A drone's obstacle sensor flashes infrared light at 940 nm out of four sides of a small housing. Each side needs a window that looks dark and lets the flash through.

Measured inward from the outer face, on the window's axis: the housing's wall is 1.2 mm thick with a 5.52 mm round hole. The housing is split through the middle of that hole, so its two halves close round the window. Behind it sits an LED, 3 mm across with a 20° beam, whose nose is 2.05 mm in. Room behind the wall is 6.2 mm across. A fingertip may press on the window from outside, and it must not fall in or out. It is used from 0 to 40 °C. Quantity: 400,000 a year.

Polycarbonate comes in grades that are dark to the eye and clear to infrared, and it stands a fingertip's push. At 400,000 a year it is moulded.

The body is 5.4 mm across, which leaves room for glue in the hole. Behind the wall it has a flange of 6.0 mm. The housing's halves close in front of that flange, so the window can't come out even if the glue lets go. Inward the glue holds it, and the LED would stop it after 0.95 mm.

The pane itself is 1.1 mm thick. Behind it a 3.6 mm recess faces the LED and keeps the thickness near that of the rim, so the small piece cools evenly and the light crosses less plastic. The back ends 1.95 mm in, 0.1 mm short of the LED's nose. A small bevel breaks the outer edge.

CAD program (CadQuery, mm):

```python
"""Turret window."""

import cadquery as cq

WINDOW_D = 5.4
WINDOW_BACK = 1.95
WINDOW_FLANGE = 0.3


def turned(points):
    """A profile (r, z) revolved about z."""
    return cq.Workplane("XZ").polyline(points).close().revolve(360, (0, 0, 0), (0, 1, 0))


r, rim, back = WINDOW_D / 2, WINDOW_D / 2 + WINDOW_FLANGE, -WINDOW_BACK

result = turned([(0, 0), (r - 0.15, 0), (r, -0.15), (r, back + 0.6), (rim, back + 0.6), (rim, back), (r - 0.9, back), (r - 0.9, -1.1), (0, -1.1)])
```
